In a scrubbing machine an actuator presses the brush deck down through a sprung upright shaft. This part holds the two plain bushes in which that shaft slides.

1. It is carried by a horizontal steel plate 6.35 mm thick, with a 25.6 mm hole. The plate's underside is the datum, and welding to it is allowed.
2. Each bush has a 19 mm body for a press fit, 11 mm long, and a flange 24 mm across and 3 mm thick. One enters from below and one from above.
3. The lower bush's flange must seat 5 mm below the datum, because the spring pushes up against it.
4. A shelf lies 74 mm above the datum. Leave 30 mm under it, over the upper flange's seat, for the shaft's travel and end screw.
5. The thrust is up to 190 N. The actuator leans by 10° with the deck down and by 12.8° with it raised, which adds up to 42 N sideways on the shaft, 77 mm below the lower seat.
6. Quantity: 300 a year.

The side force tips the shaft, so the bushes must stand apart. A sleeve 30 mm long leaves 8 mm between their inner ends and puts their middles about 22 mm apart. The lower bush then takes roughly 42 × 103 / 22 = 197 N, which is light for a bush of this size.

I turn the sleeve from 25.4 mm S235 bar, which drops into the 25.6 mm hole and welds to the steel plate. The bore is 19 mm, so the wall is 3.2 mm, and each 24 mm flange rests on a full ring of metal. Welding draws the bore in round the lower bush's seat, so I turn it to 18.7 mm first and ream it to 19 mm through both seats afterwards. Both ends of the bore have a 0.4 mm chamfer to start the bushes.

Its lower end stands 5 mm under the plate and its upper end 25 mm above the datum, well short of the 44 mm allowed. A plain tube shape needs no other features.

The model, in build123d:

```python
"""Plunger guide. z = 0 is its lower end, 5 mm below the plate's underside; GUIDE_ZS holds the heights of its ends above the floor."""

from build123d import *

BUSH_D = 19
GUIDE_D = 25.4
GUIDE_ZS = (451, 481)


def outline(corners, plane=Plane.XY):
    """A closed sketch through corners (u, v) or (u, v, radius)."""
    with BuildSketch() as s:
        Polygon(*[c[:2] for c in corners], align=None)
        for u, v, r in (c for c in corners if len(c) == 3):
            fillet(s.vertices().sort_by_distance((u, v, 0))[0], r)
    face = s.sketch.face()
    return plane * (face if face.normal_at().Z > 0 else -face)


def turn(profile):
    """Revolves corners (diameter, z) or (diameter, z, radius) about z."""
    revolve(outline([(c[0] / 2, *c[1:]) for c in profile], Plane.XZ), Axis.Z)


GUIDE_LENGTH = GUIDE_ZS[1] - GUIDE_ZS[0]
GUIDE = [(BUSH_D + 0.8, 0), (GUIDE_D, 0), (GUIDE_D, GUIDE_LENGTH), (BUSH_D + 0.8, GUIDE_LENGTH), (BUSH_D, GUIDE_LENGTH - 0.4), (BUSH_D, 0.4)]

with BuildPart() as p:
    turn(GUIDE)

result = p.part
```
